A hardened steel pinion in a servo turns on two short journals, and each needs a bearing in a glass-filled nylon moulding.

- Journal: 1.98 mm across, 1.2 mm long, with a 0.1 mm radius at its root. The pinion's shoulder is at least 3.7 mm across and may rest on this part.
- Load: up to 81 N sideways at stall; up to 1,000 rpm, greased.
- Moulding: a round boss of 6.2 mm, with a blind hole that will be moulded to suit. At least 1 mm of plastic must stay round it. The pinion must not rub on the plastic.
- The journal's end must not touch the bottom of the hole.
- 100,000 a year, the same part at both ends.

Nylon alone would carry 81 N on the journal's 2 mm width. A bush 4 mm across doubles that width, and the plastic sees 81 / (4 x 1.2) = 17 MPa. The boss keeps 1.1 mm of wall.

Free-cutting brass runs well against hardened steel with grease, and bushes this small come straight off a bar lathe. The bore is 2.00 mm, for 0.02 mm of play.

The length of 1.3 mm leaves 0.1 mm beyond the journal's end. The bush stands 0.1 mm out of its boss, so the pinion's shoulder meets brass only. A chamfer of 0.15 mm at the mouth clears the journal's root radius. The outside is knurled to grip the plastic, and chamfered at both ends to start straight in the press.

CAD program (build123d, mm):

```python
"""Short bush."""

from typing import NamedTuple
from build123d import *

STANDING = (Align.CENTER, Align.CENTER, Align.MIN)


class Bush(NamedTuple):
    """A knurled brass bush, and the boss that it is pressed into."""
    d: float
    length: float
    boss_d: float


BUSH_BORE = 2
SHORT_BUSH = Bush(4, 1.3, 6.2)
BUSH_CHAMFER = 0.15
size = SHORT_BUSH

# The outside is knurled, and drawn plain
with BuildPart() as part:
    Cylinder(size.d / 2, size.length, align=STANDING)
    chamfer(part.edges().filter_by(GeomType.CIRCLE), BUSH_CHAMFER)
    Cylinder(BUSH_BORE / 2, size.length, align=STANDING, mode=Mode.SUBTRACT)
    chamfer(part.edges().group_by(Axis.Z)[-1].sort_by(SortBy.RADIUS)[0], BUSH_CHAMFER)

result = part.part
```
